- The rotating shell of a drone's outrunner motor. It joins magnet ring, shaft and propeller hub.
- Datum: the face under the propeller hub, on the axis; depths are measured down from it.
- Shaft: 12.04 mm, held from 0 to 6 mm deep. A bearing's shim touches at 6 mm.
- Magnet ring: 88 mm outside, 125 g, from 11 to 33 mm deep.
- Stator: 81 mm across. Its windings reach up to 9.5 mm deep and need cooling air.
- Hub: four M3 screws, at ±9 mm along it and ±16.5 mm across. Its two arms, 26 mm wide, lie flat on the datum face and reach 52 mm out from the axis.
- The fixed pod below is 95 mm across, and its rim lies 39 mm deep.
- Loads: 5.5 N m, 140 N of lift and 4 N m of tilt, at 3,800 rpm.
- Spray mist. 1,600 a year.

The magnets must run true to the shaft with a gap of about half a millimetre to the stator, so magnet seat and shaft bore are turned in one chucking from a 6061 slug.

The skirt is 93 mm outside. Behind the magnet seat, bored to 88.1 mm, 2.45 mm of wall remains. At 3,800 rpm the ring pulls on it with about 134 N of hoop force, or under 3 MPa, so stiffness sets the wall. A shoulder at 11 mm depth stops the ring, which is bonded in. The skirt ends 1 mm above the pod.

The crown is 6 mm thick in the middle, which gives the shaft its 12 mm press seat and the four M3 threads their full depth. From 23 to 42 mm radius it is relieved to 3 mm from below, which saves weight and leaves room over the windings. Torque loads each screw with 5.5 / (4 × 0.0188) = 73 N.

Twelve 8 mm vents let air out over the windings. The hub's arms lie across two of them and leave each only a slit at the crown's edge, so ten blow freely. All twelve just break that edge, so the bell is tumbled before anodising.

The part in CadQuery (millimetres):

```python
"""Motor bell. z points up, and the face under the propeller hub is at z = 50."""

import cadquery as cq

BEARING_BORE = 12
STATOR_Z = 18
STATOR_H = 20
BELL_Z, BELL_R, BELL_STEP, BELL_TOP, BELL_CROWN_R, BELL_SEAT_R, VENTS, VENT_AT, VENT_D = 12, 46.5, 44, 50, 44.5, 44, 12, 41, 8
CROWN_RELIEF, CROWN_T = (23, 42), 3
HUB_SCREW = (9, 16.5)

CORNERS = [(1, -1), (-1, -1), (1, 1), (-1, 1)]  # signs of x and y for the four hub screws

BELL_OUTSIDE = [(BELL_CROWN_R - 0.8, BELL_TOP), (BELL_CROWN_R, BELL_TOP - 0.8), (BELL_CROWN_R, BELL_STEP), (BELL_R, BELL_STEP - 1.5), (BELL_R, BELL_Z)]
BELL_INSIDE = [(BELL_SEAT_R + 0.5, BELL_Z), (BELL_SEAT_R + 0.05, BELL_Z + 0.5), (BELL_SEAT_R + 0.05, STATOR_Z + STATOR_H + 1), (42, STATOR_Z + STATOR_H + 1), (42, BELL_STEP), (BEARING_BORE / 2, BELL_STEP)]
HUB_SCREWS = [(sx * HUB_SCREW[0], sy * HUB_SCREW[1]) for sx, sy in CORNERS]

crown_relief = (
    cq.Workplane("XY", origin=(0, 0, BELL_STEP))
    .circle(CROWN_RELIEF[1])
    .circle(CROWN_RELIEF[0])
    .extrude(BELL_TOP - CROWN_T - BELL_STEP)
)
top = cq.Workplane("XY", origin=(0, 0, BELL_TOP))

bell = (
    cq.Workplane("XZ")
    .polyline([*BELL_OUTSIDE, *BELL_INSIDE, (BEARING_BORE / 2, BELL_TOP)])
    .close()
    .revolve(360, (0, 0, 0), (0, 1, 0))
    .cut(crown_relief)
    .copyWorkplane(top)
    .pushPoints(HUB_SCREWS)
    .hole(3, BELL_TOP - BELL_STEP)
    .copyWorkplane(top)
    .polarArray(VENT_AT, 0, 360, VENTS)
    .hole(VENT_D, BELL_TOP - BELL_STEP + 0.5)
)

result = bell
```
